A therapy glove has a narrow strap that the wearer presses on to the palm, where the cloth has a loop pile. We need the piece under the strap's free end that grips this pile and can be peeled off again several times a day. The strap is 16 mm wide and 1.5 mm thick, with a rounded end of 7.5 mm radius. Taking that end as datum, the piece may start 6 mm back and must end within 50 mm. It will be sewn to the strap by machine and needs strap showing at both sides. The wearer pulls along the strap with about 10 N, and the skin nearby is warm and damp. We need 20,000 a year.

Nylon hook tape grips loop pile directly and can be sewn, so the piece is a flat blank cut on a steel-rule die.

The strap limits the width. At 10 mm, 3 mm of strap stays clear at each side, which keeps the hooks away from the skin and lets the seam run well inside the strap. The grip then has to come from length: 36 mm gives 360 mm², and 10 N along the strap is only 10 / 360 = 0.03 N/mm² of shear. Starting 6 mm from the strap's end, it finishes at 42 mm, inside the 50 mm allowed, and leaves a bare end to lift.

The tape is 1.5 mm thick. The corners have a 1 mm radius, since a sharp corner is where peeling starts and where the tape would scratch.

The part in OpenSCAD (millimetres):

```openscad
/*
Small hook patch.

The origin is in the middle of the face that is sewn to the strap. x runs along the strap to its rounded end, which lies
at x = 24; the hooks are on the underside, at z = -1.5.
*/

$fn = 96;

HOOK_T = 1.5;
length = 36;
width = 10;
radius = 1;

// The blank, with rounded corners
module flat_pattern() {
    offset(r = radius)
        square([length - 2 * radius, width - 2 * radius], center = true);
}

translate([0, 0, -HOOK_T])
    linear_extrude(height = HOOK_T)
        flat_pattern();
```
